- The moving half of the hinge on a drone's nose or tail arm; 40,000 a year.
- Datum: x along the arm's axis from the hinge, z along the hinge pin.
- Arm tube: 35 outside, starting at x = 26. The motor at x = 426 lifts with up to 132 N, 56 N m at the hinge.
- Pin: 8 mm, at x = 0, y = 30, in two flanged bushes 10 outside, flange 15 x 1. The fixed fork's cheeks stand 42 apart.
- The arm folds 70 degrees and must stop against the fork's flat floor, 9 behind the pin.
- The fork's tongue lies along the -y side to x = 44. Its hollow inside, where this part lies, is 40.1 across at x = 12 and 40.7 at x = 44; outside it has a cone 50.4 across at x = 34, tapering 10 degrees a side. A sleeve with an M45 x 3 thread and the same cone must squeeze both together.
- Supply wires pass along the axis.
- Folded by hand many times a day, in grit and spray.

Every flight loads this piece and every fold wears it, so I forge it in 6061-T6 and machine only where it fits something or the wires bend over it.

- A barrel takes the tube in a 35.2 mm bore from x = 26 to 86, a 60 mm bond length. A cross hole at x = 48 takes a 4 mm pin that fixes the tube's angle.
- Beside the thread the barrel is 40.5 mm outside. There 132 N x 386 mm / 2,800 mm³ gives 18 MPa, even without the tube's help.
- The M45 x 3 thread runs from x = 54 to 86, beyond the cone.
- A half cone on the +y side faces the fork's tongue, so the sleeve grips both round one circle.
- The lug is 39.8 mm wide. With both bush flanges it fills the fork to 0.2 mm.
- A heel on the web meets the fork's floor at 70 degrees, so the stop needs no extra part.
- A 30 mm mouth lets the wires through. Every fold bends the live wires over its edge, and a sharp one could chafe through their insulation, so it is rounded to 1 mm all round. For an even radius the forged rim is first faced flat at x = 12, 34 mm across; the web starts 18 mm off the axis, clear of that tool. Anodising guards against spray.

The part in CadQuery (millimetres):

```python
"""End knuckle."""

from math import cos, radians, sin, tan
import cadquery as cq

TUBE_D = 35
END_FOLD = 70
TUBE_START = 26
PIVOT = 30
LUG_R = 8.5
LUG_HALF = 19.5
ROOT_FACE = -9
ROOT_END = 34
TONGUE_END = 44
TONGUE_D = 50.4
WEDGE = 10
TUBE_PIN_X = 48
TUBE_PIN_D = 4
KNUCKLE_D, KNUCKLE_MOUTH, KNUCKLE_START, KNUCKLE_END = 40, 30, 12, 86
MOUTH_FACE, MOUTH_R = 34, 1  # the rim is faced flat this far across, and its edge rounded for the wires
LOCK_D = 45
LOCK_START = 54
BUSH_D = 10


def lean(height, angle):
    return height * tan(radians(angle))


def radial(radius, angle, x=0, y=0):
    return x + radius * cos(radians(angle)), y + radius * sin(radians(angle))


def inset(points, by):
    """The corners of an anticlockwise polygon whose sides have moved inward."""
    ring = [cq.Vector(*p) for p in points]
    normals = [cq.Vector(0, 0, 1).cross(b - a).normalized() for a, b in zip(ring, ring[1:] + ring[:1])]
    moved = [p + (m + n) * (by / (1 + m.dot(n))) for p, m, n in zip(ring, normals[-1:] + normals, normals)]
    return [(p.x, p.y) for p in moved]


def hoop(profile):
    """Revolves a closed profile of (diameter, distance along the axis) about the tube's axis."""
    return cq.Workplane("XY").polyline([(x, d / 2) for d, x in profile]).close().revolve(360, (0, 0, 0), (1, 0, 0))


def turned(profile):
    return hoop([(0, profile[0][1]), *profile, (0, profile[-1][1])])


def wedge(x):
    """The diameter of the cone between tongue and sleeve; a turn of the sleeve takes up 0.5."""
    return TONGUE_D - 2 * lean(x - ROOT_END, WEDGE), x


barrel = [(KNUCKLE_D, KNUCKLE_START - 2), (KNUCKLE_D + 0.5, ROOT_END), (KNUCKLE_D + 0.5, LOCK_START - 3)]
heel = radial(8, 90 - END_FOLD, *radial(-ROOT_FACE, 180 - END_FOLD, 0, PIVOT))
web = [
    (KNUCKLE_START, 8), (31, 8), (31, 20), (14, 36), heel,
    radial(LUG_R - 0.5, 180 - END_FOLD, 0, PIVOT), radial(LUG_R - 0.5, 235, 0, PIVOT), (KNUCKLE_START, 18),
]  # clear of the mouth's faced rim

piece = turned([*barrel, (LOCK_D, LOCK_START), (LOCK_D, KNUCKLE_END - 2), (LOCK_D - 4, KNUCKLE_END)])

# draft of the end face
end_draft = (
    cq.Workplane("XZ")
    .polyline([(0, 21), (KNUCKLE_START, 21), (KNUCKLE_START - 1.5, 0), (KNUCKLE_START, -21), (0, -21)])
    .close()
    .extrude(30, both=True)
)
piece = piece.cut(end_draft)

# the half cone that faces the fork's tongue, so that the sleeve squeezes the two together
half = (
    cq.Workplane("YZ", origin=(ROOT_END, 0, 0))
    .polyline([(-3, 0), (0, 30), (30, 30), (30, -30), (0, -30)])
    .close()
    .extrude(LOCK_START - ROOT_END)
)
cone = hoop([(KNUCKLE_D - 1, ROOT_END + 1), wedge(ROOT_END + 2), wedge(TONGUE_END), (KNUCKLE_D - 1, TONGUE_END + 3)])
piece = piece.union(cone.intersect(half))

web_height = LUG_HALF - 2
rib = (
    cq.Workplane("XY")
    .polyline(web).close()
    .workplane(offset=web_height)
    .polyline(inset(web, lean(web_height, 3))).close()
    .loft(ruled=True)
)
post = cq.Workplane("XY", origin=(0, PIVOT, 0)).circle(LUG_R).extrude(LUG_HALF + 0.4, taper=3)
lug = rib.union(post)
piece = piece.union(lug).union(lug.mirror("XY"))

piece = piece.cut(turned([
    (MOUTH_FACE, KNUCKLE_START - 3), (MOUTH_FACE, KNUCKLE_START), (KNUCKLE_MOUTH, KNUCKLE_START), (KNUCKLE_MOUTH, TUBE_START),
    (TUBE_D + 0.2, TUBE_START), (TUBE_D + 0.2, KNUCKLE_END - 0.5), (TUBE_D + 1.2, KNUCKLE_END),
]))
# every fold bends the live wires over this edge
rim = KNUCKLE_MOUTH / 2 + 0.5
piece = piece.edges(
    cq.selectors.BoxSelector((KNUCKLE_START - 0.1, -rim, -rim), (KNUCKLE_START + 0.1, rim, rim), boundingbox=True)
).fillet(MOUTH_R)

piece = piece.cut(cq.Workplane("XY", origin=(0, PIVOT, -30)).circle(BUSH_D / 2).extrude(60))
piece = piece.cut(cq.Workplane("XZ", origin=(TUBE_PIN_X, 0, 0)).circle(TUBE_PIN_D / 2).extrude(KNUCKLE_D))

result = piece
```
